A toy beetle steps with this leg: a crank pin carries it round while a link steadies its top.

Datum: the pivot axis at the leg's inner face; mm outward and up.

- Pivot pin: steel, 1.2 across; the underside of its head is at 2.1 outward.
- Crank: holds the pin; its end face, 2.8 across round the pivot, is 0.1 inward of the inner face.
- Link at the top: 1.65 bore, 5.8 up, lying from 0.1 to 1.4 inward of the inner face.
- Foot: a soft disc, 5.7 across and 2.4 thick, centred 10.3 outward, sole 15.5 below the pivot. Its inner side is cut flat at 8.2 outward, with a pocket there 2.25 wide, 0.85 high and 3.9 deep, 14.3 below the pivot.
- Load: 0.1 N upward when standing; 1.3 N fore and aft at the sole if the foot jams.
- Should look like an insect's leg, in black.
- 300,000 a year; no glue.

The foot stands 10 mm out and 15 mm down from the pivot, so the leg is an upright arm that bends at a knee into a sloping shin. It is moulded in black ABS and drawn along the pivot, which forms the hub, its bore and the link's peg without slides. The top of the raised pad between the slots falls by 3° toward its outer corner, 5.75 mm below the pivot, so it leaves the outer half of the mould freely. With that corner at 5.6 mm the top would climb 0.07 mm and catch there.

The hub is 2.0 mm long, which leaves 0.1 mm under the pin's head and 0.1 mm at the crank, so 0.2 mm of end play. Its bore is 1.3 mm. The peg is 1.5 mm thick and 2.9 long, so it reaches well past the link. A round rib stiffens the arm between hub and peg.

The shin is 3 mm wide and about 1.5 thick, with two 0.9 mm slots. A jammed foot bends it with 1.3 × 13.5 = 18 N·mm, about 8 MPa at the upper slot, before the twist from the foot's offset is added. A hand that leans on the toy would overload it; I accept that for the slender look.

The foot pushes onto a tongue of 2.4 × 1 mm, 0.15 tight both ways. Two small teeth and stepped edges finish the shin.

CAD program (CadQuery, mm):

```python
"""Left middle leg."""

import cadquery as cq

LEVER = 5.8  # from a leg's pivot up to its peg
PLAY = 0.1
LEAD_IN = 0.3
LEG_W, LEG_TOP_W, LEG_END_W = 3, 1.7, 2.95
LEG_LENGTH = 15.5
FOOT_T = 2.4
FOOT_OUT = 10.3
FOOT_FLAT = 8.2
FOOT_TOP = FOOT_T - LEG_LENGTH
KNEE, SHIN_TOP, SHIN_END = (0, -2.8), (2.6, -4), (8.6, FOOT_TOP)
ANKLE_OUT, HIP = 7.1, (1.6, -1.4)
STEP_W, STEP_H = 0.2, 0.35  # the step along both outer edges of the shin
BRIDGE_PAD = [(3.4, -5.7), (4.35, -5.75), (5.65, -8.1), (5, -8.1)]  # its top falls outward, to leave the mould
LEG_SLOT_W, LEG_SLOTS = 0.9, [(-2, -5.7), (-8.1, -12.7)]
TOOTH_H, TOOTH_OUT = 0.65, 0.35
MIDDLE_TEETH = [-9.3, -10.4]
HUB_D, HUB_OUT, HUB_EDGE = 3.2, 2, 0.3
ARM_RIB_D, ARM_RIB = 1.1, [(1.35, 0), (0.85, LEVER)]  # the round rib up the arm, and its centre line
PEG_D = 1.5
SHORT_PEG = 2.9
TONGUE_W, TONGUE_T, TONGUE_L = 2.4, 1, 3.8  # inside the foot
PIN_D = 1.2
RIB_DRAFT = 0.6


def both_sides(half):
    """A closed outline from its right half."""
    return [*half, *[(-x, y) for x, y in reversed(half) if x]]


def rod(x, z, d, y0, y1):
    """A cylinder along y, from y0 to y1."""
    return cq.Workplane("XZ", origin=(x, y1, z)).circle(d / 2).extrude(y1 - y0)


tongue_z = FOOT_TOP - FOOT_T / 2
heel = tongue_z - TONGUE_T / 2
lean = (SHIN_END[0] - SHIN_TOP[0]) / (SHIN_TOP[1] - SHIN_END[1])

leg = (
    cq.Workplane("YZ")
    .polyline([SHIN_TOP, SHIN_END, (FOOT_FLAT, FOOT_TOP), (FOOT_FLAT, heel), (ANKLE_OUT + 0.4, heel),
               (ANKLE_OUT, FOOT_TOP - 0.5), KNEE, (0, LEVER + 1), (0.9, LEVER + 1), (1.5, 0), HIP])
    .tangentArcPoint(SHIN_TOP, relative=False)
    .close()
    .extrude(LEG_W / 2, both=True)
)
leg = leg.union(cq.Workplane("YZ").polyline(BRIDGE_PAD).close().extrude(LEG_W / 2, both=True))

for z in MIDDLE_TEETH:
    y = SHIN_TOP[0] + (SHIN_TOP[1] - z) * lean
    tooth = (
        cq.Workplane("YZ", origin=(-LEG_SLOT_W / 2, 0, 0))
        .polyline([(y - 0.6, z), (y + TOOTH_OUT, z), (y + TOOTH_OUT - 0.15, z + 0.3), (y - 0.6, z + TOOTH_H)])
        .close()
        .extrude(-LEG_W / 2)
    )
    leg = leg.union(tooth)

# the step along each outer edge
for s in (1, -1):
    step = (
        cq.Workplane("YZ", origin=(s * (LEG_W / 2 - STEP_W), -STEP_H, 0))
        .polyline([SHIN_TOP, SHIN_END, (FOOT_OUT, FOOT_TOP), (FOOT_OUT, 0), (1.5, 0), HIP])
        .tangentArcPoint(SHIN_TOP, relative=False)
        .close()
        .extrude(s * LEG_W)
    )
    leg = leg.cut(step)

# the outline seen from outside, and the slots through it
outline = (
    cq.Workplane("XZ", origin=(0, FOOT_OUT, 0))
    .polyline(both_sides([(LEG_END_W / 2, -LEG_LENGTH), (LEG_W / 2, KNEE[1]), (LEG_W / 2, 0), (LEG_TOP_W / 2, LEVER)]))
    .close()
    .extrude(FOOT_OUT + 1)
    .union(rod(0, LEVER, LEG_TOP_W, -1, FOOT_OUT))
)
leg = leg.intersect(outline)
for top, bottom in LEG_SLOTS:
    slot = (
        cq.Workplane("XY")
        .box(LEG_SLOT_W, FOOT_OUT + 2, top - bottom)
        .edges("|Y")
        .fillet(0.3)
        .translate((0, FOOT_OUT / 2, (top + bottom) / 2))
    )
    leg = leg.cut(slot)

# rib up the arm, hub, peg
root, top = (cq.Vector(0, *point) for point in ARM_RIB)
rib = (
    cq.Workplane(cq.Plane(origin=root, xDir=(1, 0, 0), normal=top - root))
    .circle(ARM_RIB_D / 2)
    .extrude((top - root).Length)
)
hub = rod(0, 0, HUB_D, 0, HUB_OUT).faces(">Y").edges().fillet(HUB_EDGE)
peg = (
    cq.Workplane(obj=cq.Solid.makeCone(PEG_D / 2, PEG_D / 2 - 0.04, SHORT_PEG,
                                       pnt=cq.Vector(0, 0, LEVER), dir=cq.Vector(0, -1, 0)))
    .faces("<Y")
    .edges()
    .chamfer(0.2)
)
leg = leg.union(rib).union(hub).union(rod(0, LEVER, PEG_D, 0, 1.5)).union(peg)

# the bore for the pin, with a chamfer at its mouth
bore_d, depth = PIN_D + PLAY, LEAD_IN / 2
mouth = cq.Solid.makeCone(bore_d / 2 + depth / 2, bore_d / 2 - depth / 6, depth,
                          pnt=cq.Vector(0, HUB_OUT, 0), dir=cq.Vector(0, -1, 0))
leg = leg.cut(rod(0, 0, bore_d, 0, HUB_OUT)).cut(cq.Workplane(obj=mouth))

tongue = (
    cq.Workplane(cq.Plane(origin=(0, FOOT_FLAT, tongue_z), xDir=(1, 0, 0), normal=(0, 1, 0)))
    .rect(TONGUE_W, TONGUE_T)
    .extrude(TONGUE_L, taper=RIB_DRAFT)
)

result = leg.union(tongue)
```
